Two identical pistons face each other in a 50 mm bore and turn a yoke between them. Datum: the shaft's axis where it crosses the bore, with the pistons on their closed stop, one degree past the valve's closed position.

The crown's inner face is at 25 mm and moves 30.5 mm outward. A roller, 8 × 14 on a 5 × 28 pin, must sit 15 mm to one side of the bore's axis and 15.3 mm beyond the shaft. The yoke is 48 mm across and 12 thick. Guide shoes have drafted flanks, at most 9.75 mm from the bore's axis. Two guide strips, 5.56 × 46 × 2.2, face the bore 29° either side of the roller's side. The seal is a 7 mm band over a 43 × 2.5 O-ring. Behind the crown sits a spring cup with a 40 mm flange. Opening must end on a 10 mm screw head on the bore's axis, its face 59 mm from the shaft.

Air pushes with 1,650 N, and the roller with 2,200 N. Closing must end here, against 206 N of spring. We need 12,000 a year.

The shape is a disc with an arm reaching past the shaft. At 12,000 a year a die pays for it, so it is cast in A380, and only the working faces are machined.

The arm is forked around the yoke. The gap grows with draft from 12.8 mm at the crown to 15.4 mm at the tips, and the yoke needs 12. The arm is 50 mm long, so its machined tips land on the opposite crown and stop the closing. Its rail is cut at 9.85 mm, at least 0.1 mm off the shoe.

The roller's pin presses into a blind hole of 4.98 mm that passes through one leg and ends in the other.

The crown is 49 mm across, 0.5 mm clear of the bore, with a 3.5 mm web stiffened by six ribs. The band's groove is 7.2 mm wide with a deeper one inside it for the O-ring. A 40.4 mm recess centres the spring cup, and a 14 mm hollow in the hub lets the screw head reach the web.

The model, in FreeCAD:

```python
"""Piston. z runs from the crown's inner face along the arm, x toward the roller's side and y along the shaft.

On the closed stop the shaft's axis, the brief's datum, lies at z = 25.
"""

import math
import FreeCAD as App
import Part
from FreeCAD import Vector

BORE = 50
COUNTERSINK, LEAD_IN = 0.3, 0.5  # a side: at the pin hole's mouth, and on the crown's outer edge at the spring end
CAST_R = 0.8  # inside corners of the die castings
OVERTRAVEL = 1
ROLLER_OFFSET = 15  # from the bore's axis
SLOT_SKEW = 2  # each slot passes this far beside the shaft's axis
SLOT_ANGLE = 50  # from the cross direction, when closed
PIN_D, PIN_LENGTH, PIN_CHAMFER = 5, 28, 0.5
CROWN_Y = 25  # from the shaft's axis, on the closed stop
PISTON_D, CROWN_WEB, CROWN_SEAT, CROWN_LENGTH = 49, 3.5, 8, 9.5
RIM_BORE, CUP_SEAT_D, CUP_SEAT_LEAD, HUB_D, HUB_BORE = 38, 40.4, 0.9, 19, 14
CROWN_RIBS, CROWN_RIB, CROWN_DRAFT = 6, 2.2, 4.5
BAND_Z = -4.6
BAND_GROOVE_D, BAND_GROOVE_WIDTH = 47.55, 7.2
PISTON_GLAND_D = 43.4
PISTON_GLAND_WIDTH = 3.3
ARM_R, ARM_HALF, ARM_INSIDE, ARM_DRAFT = 24.4, 16.2, 8.7, 0.8
FORK_HALF, FORK_DRAFT, TIE_X, TIE_LENGTH = 6.6, 1.5, 20.5, 8
RAIL_X, RAIL_START, RAIL_LEAD, PIN_PRESS, PIN_DRILL = 9.85, 2.5, (0.8, 2), 0.02, 4.8
PAD_WIDTH = 5.5
PAD_LENGTH = 46
PAD_THICK = 2.2
PAD_ANGLE = 29
PAD_PLAY = 0.05

X, Y, Z = Vector(1, 0, 0), Vector(0, 1, 0), Vector(0, 0, 1)


def roller_y(turn):
    """How far a roller stands beyond the shaft's axis, with the shaft opened by turn."""
    slot = math.radians(SLOT_ANGLE - turn)
    return (ROLLER_OFFSET * math.sin(slot) - SLOT_SKEW) / math.cos(slot)


def slope(angle):
    return math.tan(math.radians(angle))


PIN_REACH = CROWN_Y + roller_y(-OVERTRAVEL)
ARM_LENGTH = 2 * CROWN_Y  # closed, the tips stand on the opposite crown
LUG_FACE = ARM_HALF - PIN_REACH * slope(ARM_DRAFT)
PAD_FLOOR = BORE / 2 - PAD_PLAY - PAD_THICK


def outline(corners, u_dir=X):
    """A closed outline through (u, v) or (u, v, corner radius), with v along z."""
    points = [u_dir * c[0] + Z * c[1] for c in corners]
    ends, arcs = [], []
    for i, corner in enumerate(corners):
        p = points[i]
        if len(corner) == 2:
            ends.append((p, p))
            arcs.append(None)
            continue
        radius = corner[2]
        back = (points[i - 1] - p).normalize()
        onward = (points[(i + 1) % len(points)] - p).normalize()
        half = back.getAngle(onward) / 2
        start = p + back * (radius / math.tan(half))
        end = p + onward * (radius / math.tan(half))
        middle = p + (back + onward).normalize() * (radius / math.sin(half) - radius)
        ends.append((start, end))
        arcs.append(Part.Arc(start, middle, end).toShape())
    edges = []
    for i, arc in enumerate(arcs):
        edges.append(Part.makeLine(ends[i - 1][1], ends[i][0]))
        if arc:
            edges.append(arc)
    return Part.Face(Part.Wire(edges))


def turned(corners):
    """The solid of revolution about z of an outline in (radius, z)."""
    return outline(corners).revolve(Vector(0, 0, 0), Z, 360)


def through(face, way):
    """The face extruded by BORE each way."""
    return face.translated(way * -BORE).extrude(way * (2 * BORE))


def pad_seats():
    """The slots for a piston's two pads, cut from their floors out toward the bore."""
    w, h, mid = PAD_WIDTH / 2, (PAD_LENGTH - PAD_WIDTH) / 2, ARM_LENGTH / 2
    a, b = Vector(PAD_FLOOR, -w, mid - h), Vector(PAD_FLOOR, w, mid - h)
    c, d = Vector(PAD_FLOOR, w, mid + h), Vector(PAD_FLOOR, -w, mid + h)
    slot = Part.Wire([
        Part.Arc(a, Vector(PAD_FLOOR, 0, mid - h - w), b).toShape(),
        Part.makeLine(b, c),
        Part.Arc(c, Vector(PAD_FLOOR, 0, mid + h + w), d).toShape(),
        Part.makeLine(d, a)])
    seat = Part.Face(slot).extrude(X * (2 * PAD_THICK))
    return [seat.rotated(Vector(0, 0, 0), Z, angle) for angle in (PAD_ANGLE, -PAD_ANGLE)]


def arm_section(z):
    """The arm's outer outline at height z, drawn in by its draft."""
    inset, corner = z * slope(ARM_DRAFT), 1.5
    y = ARM_HALF - corner
    x_in, x_out = ARM_INSIDE + corner, math.sqrt((ARM_R - corner) ** 2 - y ** 2)
    turn = math.degrees(math.atan2(y, x_out))
    back = Part.makeCircle(ARM_R - inset, Vector(0, 0, z), Z, -turn, turn)
    a, b, c, d = [
        Part.makeCircle(corner - inset, Vector(u, v, z), Z, start, end)
        for u, v, start, end in (
            (x_out, y, turn, 90), (x_in, y, 90, 180), (x_in, -y, 180, 270), (x_out, -y, 270, 360 - turn))]
    sides = [Part.makeLine(e.Vertexes[-1].Point, f.Vertexes[0].Point) for e, f in ((a, b), (b, c), (c, d))]
    return Part.Wire([back, a, sides[0], b, sides[1], c, sides[2], d])


def piston_arm():
    """The forked arm as cast, rooted in a blank for the crown."""
    rise, run = RAIL_LEAD
    gap = FORK_HALF + (ARM_LENGTH - TIE_LENGTH) * slope(FORK_DRAFT)
    fork = outline([(-FORK_HALF, TIE_LENGTH, 2), (FORK_HALF, TIE_LENGTH, 2), (gap, ARM_LENGTH), (-gap, ARM_LENGTH)], Y)
    yoke_room = outline([(-FORK_HALF + 0.2, 0), (FORK_HALF - 0.2, 0), (FORK_HALF, TIE_LENGTH + 2), (-FORK_HALF, TIE_LENGTH + 2)], Y)
    tie = outline([(0, 0), (TIE_X - 0.6, 0, 1.5), (TIE_X, TIE_LENGTH + 2), (0, TIE_LENGTH + 2)])
    nose = outline([(RAIL_X + k * rise, ARM_LENGTH + (k - 1) * run) for k in (-2, 2)] + [(RAIL_X - 2 * rise, ARM_LENGTH + run)])  # leads the rail onto the shoes
    room = through(yoke_room, X).common(through(tie, Y))
    arm = Part.makeLoft([arm_section(0), arm_section(ARM_LENGTH)], True, True)
    arm = arm.cut(through(fork, X)).cut(through(nose, Y)).cut(room)
    blank = Part.makeCylinder(BORE, CROWN_LENGTH + 1, Vector(0, 0, -CROWN_LENGTH - 1))
    arm = arm.fuse(blank).removeSplitter()
    # the arm's foot: every edge at z = 0 but the blank's rim
    foot = [e for e in arm.Edges
            if abs(e.BoundBox.ZMin) < 0.01 and abs(e.BoundBox.ZMax) < 0.01 and e.BoundBox.XMin > 0]
    return arm.makeFillet(CAST_R, foot)


def crown_pockets():
    """The hollows between the ribs on the spring side of the crown, as cast."""
    lean, mouth = (CROWN_SEAT - CROWN_WEB) * slope(CROWN_DRAFT), -CROWN_SEAT
    ring = turned([(HUB_D / 2 + lean, -CROWN_WEB), (RIM_BORE / 2 - lean, -CROWN_WEB), (RIM_BORE / 2, mouth), (HUB_D / 2, mouth)])
    centre = turned([(0, -CROWN_WEB), (HUB_BORE / 2 - lean, -CROWN_WEB, 1), (HUB_BORE / 2, mouth), (0, mouth)])
    thin = CROWN_RIB / 2
    thick = thin + CROWN_LENGTH * slope(CROWN_DRAFT)
    rib = outline([(-thin, -CROWN_LENGTH), (thin, -CROWN_LENGTH), (thick, 0), (-thick, 0)], Y)
    rib = rib.translated(X * (HUB_BORE / 2)).extrude(X * (RIM_BORE / 2))
    ribs = [rib.rotated(Vector(0, 0, 0), Z, i * 360 / CROWN_RIBS) for i in range(CROWN_RIBS)]
    pockets = [
        s.makeFillet(CAST_R, [e for e in s.Edges if e.CenterOfMass.z > mouth + 0.1])
        for s in ring.cut(ribs).Solids]
    return pockets + [centre]


r, band_r, gland_r = PISTON_D / 2, BAND_GROOVE_D / 2, PISTON_GLAND_D / 2
band, gland = BAND_GROOVE_WIDTH / 2, PISTON_GLAND_WIDTH / 2
crown = turned([  # runs on past the arm's tips, to trim the arm to the piston's diameter as well
    (0, ARM_LENGTH + 1), (r, ARM_LENGTH + 1), (r, BAND_Z + band), (band_r, BAND_Z + band), (band_r, BAND_Z + gland), (gland_r, BAND_Z + gland),
    (gland_r, BAND_Z - gland), (band_r, BAND_Z - gland), (band_r, BAND_Z - band), (r, BAND_Z - band), (r, LEAD_IN - CROWN_LENGTH), (r - LEAD_IN, -CROWN_LENGTH),
    (CUP_SEAT_D / 2 + CUP_SEAT_LEAD, -CROWN_LENGTH), (CUP_SEAT_D / 2, CUP_SEAT_LEAD - CROWN_LENGTH), (CUP_SEAT_D / 2, -CROWN_SEAT), (0, -CROWN_SEAT)])
pin_r, pin_floor = (PIN_D - PIN_PRESS) / 2, -LUG_FACE - PIN_LENGTH / 2
pin_hole = turned([  # blind: the pin is pressed down onto its floor; its m6 size adds to the grip
    (0, 1), (PIN_D / 2 + COUNTERSINK + 1, 1), (pin_r, -COUNTERSINK), (pin_r, pin_floor + PIN_CHAMFER), (PIN_DRILL / 2, pin_floor + PIN_CHAMFER), (PIN_DRILL / 2, pin_floor), (0, pin_floor)])
pin_hole.Placement = App.Placement(Vector(ROLLER_OFFSET, LUG_FACE, PIN_REACH), App.Rotation(Z, Y))

piston = piston_arm().common(crown)
piston = piston.cut(crown_pockets())
# the rail that slides on the guide shoes
piston = piston.cut(Part.makeBox(RAIL_X, BORE, ARM_LENGTH, Vector(0, -BORE / 2, RAIL_START)))
piston = piston.cut(pin_hole)
piston = piston.cut(pad_seats())

result = piston.removeSplitter()
Part.show(result)
```
